A belt drive is tensioned by lifting its gearhead along slots before the gearhead's screws are tightened. This part holds the M6 screw that does the lifting.

- It sits on a vertical aluminium plate 12.5 mm thick, which has two M5 threads, level with each other and 24 mm apart. Their midpoint is the datum.
- The gearhead's flat underside is 16 mm above the datum and moves 1.5 mm either way. It overhangs the plate's face on the same side as this part.
- A turning shaft, 15 mm in diameter, stands out of the plate 44 mm below the datum and 14 mm to one side.
- Lifting force: 824 N of belt tension and 47 N of weight, say 870 N.
- The screw is turned from below, at assembly and at each belt change.
- Indoor use; 40 needed a year.

870 N on an M6 screw that is turned again at every belt change calls for a long steel thread. I take 15.875 mm square mild steel bar, saw it 38 mm long, drill and tap it in a jig and zinc plate it. No face needs milling.

The M6 thread runs through the full 15.875 mm, over two and a half diameters. It stands 7.9 mm off the plate, in the middle of the bar and under the gearhead.

Two 5.5 mm holes, 12 mm to either side, take the fixing screws; 6 mm of steel stays between each of them and the thread. The top lies 8 mm below the gearhead, so the block never limits its travel. A 30 mm screw that touches the gearhead leaves its head 6 mm below the block, within reach of a key.

The model, in CadQuery:

```python
"""Jack block."""

import cadquery as cq

CLEAR = {3: 3.4, 4: 4.5, 5: 5.5, 6: 6.6, 8: 9}
JACK = 15.875
JACK_L = 38
JACK_SPAN = 24

result = (
    cq.Workplane("XY", origin=(-JACK / 2, 0, 0))
    .box(JACK, JACK_L, JACK)
    .faces(">X")
    .workplane(origin=(0, 0, 0))
    .pushPoints([(-JACK_SPAN / 2, 0), (JACK_SPAN / 2, 0)])
    .hole(CLEAR[5])
    .faces(">Z")
    .workplane(origin=(-JACK / 2, 0, 0))
    .hole(6)
)
```
